This plug closes the lower end of a gripper's cylinder, guides the piston rod, and holds the raised magnet platter by attraction when the air is off. Datum: its underside, Z up.

- Below: an aluminium frame, flat at Z = 0 around an opening of about 51 x 42. The platter stops 1.4 below Z = 0.
- Around: a 55.6 mm rebate to Z = 1.1, a 54 mm mouth to Z = 8.9, then a 53 mm bore. The seal is a 50 x 2 O-ring.
- A 2 mm air hole enters the mouth at Z = 7.7 and must feed the room above.
- Through the middle: an 11.95 mm rod, with a 12 x 14 x 6 bush and an 11.8 x 1.8 O-ring that can be changed with the bush in place.
- Above: the piston comes down to Z = 12. Keep the air volume under it as small as you can.

Pressure is up to 8 bar; 600 a year.

Only a magnetic material can latch the platter, so the plug is turned from mild steel and nickel-plated.

It is 11.2 mm thick. That leaves 0.8 mm under the piston and little stored air to throw the platter when it breaks loose. The thickness also has room for the whole rod gland. The bush is pressed in from above to a shoulder, and the O-ring lies under it in its own 2.5 mm groove, so it can be picked out from below.

Up to Z = 6.3 the diameter is 53.9, with the outer seal's groove at 50.7, a squeeze of 17 %. Above that it drops to 52, so air from the side hole gets round and up to the piston.

A flange of 55.4 x 1 mm sits in the rebate and keeps the plug from moving up. Downward, 8 bar pushes with 0.8 x π/4 x (54² - 12²) = 1.74 kN, and the flat underside passes that to the frame.

The model, in build123d:

```python
"""Shunt. Closes the lower bore, and latches the raised platter. Above its seal it is relieved, so that air gets round it"""

import math
from build123d import *

BODY_Z = 30
LEAD_IN = 0.3  # chamfer at the mouths of holes and on pilots
PLAY = 0.1  # across a pilot or a bonded seat
STROKE = 9
WEB_Z = 59.5
MOUTH_D = 54
LAND = 1.1
GROOVE_W = 2.7
LOWER_PISTON_T = 8
LOWER_PISTON_Z = WEB_Z - 0.5 - LOWER_PISTON_T
PLUG_D = MOUTH_D - PLAY
PLUG_GROOVE_D = 50.7
SHUNT_GROOVE_Z, SHUNT_RELIEF_D, SHUNT_FLANGE_D, SHUNT_FLANGE_T = 2.5, 52, 55.4, 1
SHUNT_GAP = 0.8
SHUNT_T = LOWER_PISTON_Z - STROKE - SHUNT_GAP - BODY_Z
ROD_HOLE_D = 12.2
GLAND_D = 15.1
GLAND_W = 2.5
BUSH_D = 14
BUSH_L = 6
GLAND_DEPTH = BUSH_L + 1
UP = (Align.CENTER, Align.CENTER, Align.MIN)
DOWN = (Align.CENTER, Align.CENTER, Align.MAX)


def bore(d, depth, mouth=None, angle=90):
    """A hole down from the current places, with a chamfered mouth of that diameter."""
    Cylinder(d / 2, depth, align=DOWN, mode=Mode.SUBTRACT)
    if mouth:
        Cone(d / 2, mouth / 2, (mouth - d) / 2 / math.tan(math.radians(angle / 2)), align=DOWN, mode=Mode.SUBTRACT)


def ring_groove(outer_d, inner_d, width, z):
    with BuildSketch(Plane.XY.offset(z)) as ring:
        Circle(outer_d / 2)
        Circle(inner_d / 2, mode=Mode.SUBTRACT)
    extrude(ring.sketch, width, mode=Mode.SUBTRACT)


def gland(thickness):
    bore(BUSH_D, BUSH_L, BUSH_D + 2 * LEAD_IN)
    bore(ROD_HOLE_D, thickness)
    with Locations((0, 0, -GLAND_DEPTH)):
        bore(GLAND_D, GLAND_W)


def sealed_disc(d, thickness, groove_d, groove_z):
    with BuildPart() as disc:
        Cylinder(d / 2, thickness, align=UP)
        chamfer(disc.edges().filter_by(GeomType.CIRCLE), LEAD_IN)
        ring_groove(MOUTH_D, groove_d, GROOVE_W, groove_z)
    return disc.part


with BuildPart() as shunt:
    add(sealed_disc(PLUG_D, SHUNT_GROOVE_Z + GROOVE_W + LAND, PLUG_GROOVE_D, SHUNT_GROOVE_Z))
    Cylinder(SHUNT_FLANGE_D / 2, SHUNT_FLANGE_T, align=UP)
    with Locations((0, 0, SHUNT_GROOVE_Z + GROOVE_W)):
        Cylinder(SHUNT_RELIEF_D / 2, SHUNT_T - SHUNT_GROOVE_Z - GROOVE_W, align=UP)
    with Locations(Plane.XY.offset(SHUNT_T)):
        gland(SHUNT_T)

result = shunt.part
```
